- Holds the free end of a ball screw and lets it grow lengthwise. The other end is held fast. Three per machine, 90 a year.
- Datum: the outer face of the carrying plate, on the screw's axis.
- Plate: 13 or 19 mm thick, bored 28 mm through, with three M4 threads through it on a 38 mm circle.
- Bearing: 608, 22 mm outside, 7 mm wide. It sits on the screw from 2 to 9 mm outside the datum, with a circlip behind it.
- The screw ends 12 mm outside the datum.
- Load: radial only, a few newtons, at up to 230 rpm.
- Room: a sheet wall stands 31 mm outside the plate, and a 2 mm cleat on it reaches up in front of one cap's lower edge. Two caps sit 70 mm apart in a notch of the hood's side sheet, which is 121 mm wide, open below, and ends 25.5 mm above their axes.

The cap must put a bearing on the plate's bore axis and leave it free endwise. Every face that matters is round, so it is turned from 6061-T6 bar, then drilled and black anodised.

A 27.96 mm spigot, 4 mm long, centres it in the 28 mm bore and suits both plates. The 22 mm bearing bore runs on 15 mm past the plate's face. The screw ends at 12 mm, so 3 mm are free. Over 396 mm and 20 K, aluminium outgrows steel by only 0.09 mm.

A bore of 22.00 mm, the bearing's own size, wouldn't leave the bearing free: a 0.01 mm anodic coat, half of which grows outward, closes it to 21.99 mm. So the bore is turned to 22.03 mm, give or take 0.01 mm, and measures 22.01 to 22.03 mm over the coat.

The body is 48 mm across and 26 mm long, which leaves 5 mm to the sheet wall, 3 mm to its cleat, 22 mm between neighbours and 1.5 mm to the notch in the hood's side.

Three M4 x 25 screws sit in counterbores 9 mm deep. The screws reach 8 mm into the plate.

CAD program (build123d, mm):

```python
"""End cap."""

import math
from build123d import *

CAP_D, CAP_L, CAP_SPIGOT, CAP_CIRCLE, CAP_SINK = 48, 26, 28, 38, 9
CLEAR = {3: 3.4, 4: 4.5, 5: 5.5, 6: 6.6, 8: 9}
SINK_D = {3: 6, 4: 8, 5: 9.5, 6: 11}
BEARINGS = {"608": (8, 12.5, 22, 7), "F688": (8, 10.6, 16, 5), "6004": (20, 27, 42, 12)}  # bore, inner ring, outside, width
Z = Vector(0, 0, 1)
UP = (Align.CENTER, Align.CENTER, Align.MIN)
CUT = Mode.SUBTRACT


def circle(d, count=4, start=45):
    return [(d / 2 * math.cos(a), d / 2 * math.sin(a)) for a in (math.radians(start + k * 360 / count) for k in range(count))]


def level(places, z):
    return [(x, y, z) for x, y in places]


def toward(at, way, x_dir=None):
    """A place whose z points along way."""
    return Plane(origin=at, x_dir=x_dir, z_dir=way).location


def outline(*corners):
    """A sketch through corners (u, v), or (u, v, radius) where one is rounded."""
    with BuildSketch() as shape:
        Polygon(*[c[:2] for c in corners], align=None)
        for u, v, radius in (c for c in corners if len(c) == 3):
            fillet(shape.vertices().sort_by_distance((u, v, 0))[0], radius)
    return shape.sketch


def turned(*profile, mode=Mode.ADD):
    """Corners (diameter, z), revolved about z."""
    revolve(Plane.XZ * outline(*[(d / 2, *rest) for d, *rest in profile]), Axis.Z, mode=mode)


def drill(places, way, d, deep, mode=CUT):
    with Locations(*[toward(p, way) for p in places]):
        Cylinder(d / 2, deep, align=UP, mode=mode)


def counterbore(places, way, m, thick, sink):
    drill(places, way, CLEAR[m], thick)
    drill(places, way, SINK_D[m], sink)


with BuildPart() as cap:
    spigot, bore = CAP_SPIGOT - 0.04, BEARINGS["608"][2] + 0.03  # the bearing slides in the bore, which the anodic coat closes by 0.01
    turned((bore + 1, -4), (spigot - 1, -4), (spigot, -3.5), (spigot, 0), (CAP_D, 0), (CAP_D, CAP_L - 0.5), (CAP_D - 1, CAP_L), (0, CAP_L), (0, 15), (bore, 15), (bore, -3.5))
    counterbore(level(circle(CAP_CIRCLE, 3, 0), CAP_L), -Z, 4, CAP_L, CAP_SINK)

result = cap.part
```
